Unused fibre ports need a cover that keeps dust out of the open barrel. Fingers pull it off and push it on, many times over.

Measured from the front face of the port's 11 mm flange, the barrel is 7 mm in diameter and 8.5 long. Two bayonet pins, 1.5 mm thick, stand out of it on opposite sides, 5.5 from the flange, and measure 8.6 across their tips. Ports sit 32 mm apart. The cap must not fall off in transport, nor touch anything inside the barrel.

It is for indoor use. There are twelve on every box, so 48,000 a year: keep the piece and its tool simple.

A soft cap can hold by stretch alone, so it needs no thread or bayonet slots. I mould it in TPE with a 6.6 mm bore, which grips the 7 mm barrel.

The pins have to pass the mouth, stretching it from 6.6 to 8.6 across, about 30 %, which the elastomer takes. They then settle in a groove 7.8 mm in diameter, 5 mm from the mouth. That leaves the cap's edge 0.5 mm off the flange, and the groove resists falling off.

The wall is 1.3 mm, thinner over the groove, and the outside is 9.2 in diameter. The bore runs straight to 8.4 mm, just past the barrel's end, and closes in a dome, so nothing reaches inside.

Because the material stretches, the moulding is stripped off a plain core, groove and all. At 48,000 a year that keeps slides out of the tool.

The model, in FreeCAD:

```python
"""Dust cap; z = 0 is its mouth, 0.5 mm in front of the port's flange, and +z points away from the port."""

import math

import FreeCAD as App
import Part
from FreeCAD import Vector

ST_FLANGE_H = 2.5
ST_FRONT = 11
ST_PIN_BACK = 3
CAP_D, CAP_L, CAP_GAP = 9.2, 13, 0.5
CAP_BORE, CAP_GROOVE = 6.6, 7.8

r, grip, pins = CAP_D / 2, CAP_BORE / 2, ST_FRONT - ST_FLANGE_H - ST_PIN_BACK - CAP_GAP
c45 = math.sqrt(0.5)

# soft: it grips the barrel, and the pins lie in a groove
side = Part.makePolygon([
    Vector(grip, 0, CAP_L - r),
    Vector(grip, 0, pins + 2),
    Vector(CAP_GROOVE / 2, 0, pins + 1),
    Vector(CAP_GROOVE / 2, 0, pins - 1),
    Vector(grip, 0, pins - 2),
    Vector(grip, 0, 0),
    Vector(r, 0, 0),
    Vector(r - 0.1, 0, CAP_L - r),
])
outer_dome = Part.Arc(
    Vector(r - 0.1, 0, CAP_L - r),
    Vector((r - 0.1) * c45, 0, CAP_L - r + (r - 0.1) * c45),
    Vector(0, 0, CAP_L - 0.1),
).toShape()
axis_line = Part.LineSegment(Vector(0, 0, CAP_L - 0.1), Vector(0, 0, CAP_L - r + grip)).toShape()
inner_dome = Part.Arc(
    Vector(0, 0, CAP_L - r + grip),
    Vector(grip * c45, 0, CAP_L - r + grip * c45),
    Vector(grip, 0, CAP_L - r),
).toShape()

profile = Part.Face(Part.Wire(side.Edges + [outer_dome, axis_line, inner_dome]))
cap = profile.revolve(Vector(0, 0, 0), Vector(0, 0, 1), 360)

result = cap
Part.show(result)
```
